- A moving contact for a 63 A, 690 V switch. Two identical blades face each other, straddle two fixed copper knives and join them, each taking half the current.
- From the rotor axis, the blade meets the knives at 21.5 mm radius, at two places 90 degrees apart.
- The knives are 1.9 mm thick. Ramps of 12 degrees thin their edges to 0.7 mm, and the blades slide on sideways.
- The blades sit in a drum of 17 mm radius, which must enclose them between the contacts. A second pair lies opposite, so stay at least 2.5 mm from the axis.
- A leaf spring presses on each blade's back with 10 to 60 N, 10.5 mm from the axis. It lets the contact points move out by 0.2 mm.
- Keep current density near 3.5 A/mm².
- 20,000 operations, with arcs at the tips.
- Quantity: 240,000 a year.

Copper 1.52 mm thick and 6 mm wide gives 9.1 mm² a blade, so 31.5 A makes 3.5 A/mm².

A straight bar between the contacts would pass 15.2 mm from the axis, and its edge at 18.2 mm would break out of the 17 mm drum. The blade instead curves inward on a 14 mm radius, to 2.8 mm from the axis, and its two legs leave the drum radially.

Embossing does the spacing, so no separate part is needed. Three pegs 1.3 mm high meet those of the other blade and hold the pair 2.6 mm apart. At each tip a point 0.55 mm high narrows the gap to 1.5 mm. The 0.7 mm edge of a knife enters that gap freely, and its 1.9 mm body then spreads each point by 0.2 mm against the spring. Only the points touch the knife, so the force falls on a known spot.

At 240,000 a year the blade is embossed and blanked in a press tool, then tumbled and silvered to keep contact resistance low.

The model, in FreeCAD:

```python
"""Blade."""

import math

import FreeCAD as App
import Part
from FreeCAD import Vector

BLADE, BLADE_WIDTH, BLADE_ARC, BLADE_TIP, BLADE_PEG = 1.52, 6, 14, 21.5, 1.3
DIMPLES, DIMPLE_R, DIMPLE = [(BLADE_TIP, 0), (0, BLADE_TIP)], 1, 0.55
BLADE_PEGS, BLADE_PEG_R = [(BLADE_ARC + 1.5, 0), (0, BLADE_ARC + 1.5), (4.1, 4.1)], 0.8


def blade_outline(width):
    """A quarter ring with legs along X and Y."""
    r = width / 2
    outer = BLADE_ARC - (BLADE_ARC + r) * math.sqrt(0.5)
    inner = BLADE_ARC - (BLADE_ARC - r) * math.sqrt(0.5)
    a, b = Vector(BLADE_ARC, -r, 0), Vector(BLADE_TIP, -r, 0)
    c, d = Vector(BLADE_TIP, r, 0), Vector(BLADE_ARC, r, 0)
    e, f = Vector(r, BLADE_ARC, 0), Vector(r, BLADE_TIP, 0)
    g, h = Vector(-r, BLADE_TIP, 0), Vector(-r, BLADE_ARC, 0)
    edges = [
        Part.LineSegment(a, b).toShape(),
        Part.Arc(b, Vector(BLADE_TIP + r, 0, 0), c).toShape(),
        Part.LineSegment(c, d).toShape(),
        Part.Arc(d, Vector(inner, inner, 0), e).toShape(),
        Part.LineSegment(e, f).toShape(),
        Part.Arc(f, Vector(0, BLADE_TIP + r, 0), g).toShape(),
        Part.LineSegment(g, h).toShape(),
        Part.Arc(h, Vector(outer, outer, 0), a).toShape(),
    ]
    return Part.Face(Part.Wire(edges))


EMBOSSES = [(BLADE_PEGS, BLADE_PEG_R, BLADE_PEG), (DIMPLES, DIMPLE_R, DIMPLE)]

blade = blade_outline(BLADE_WIDTH).extrude(Vector(0, 0, BLADE))
# Embossed pegs keep a pair of blades wider apart than a knife, which meets only their contact points
for places, radius, height in EMBOSSES:
    for x, y in places:
        blade = blade.fuse(Part.makeCone(radius + height, radius, height, Vector(x, y, BLADE)))
        blade = blade.cut(Part.makeCone(radius + height, radius, height, Vector(x, y, 0)))

result = blade.removeSplitter()
Part.show(result)
```
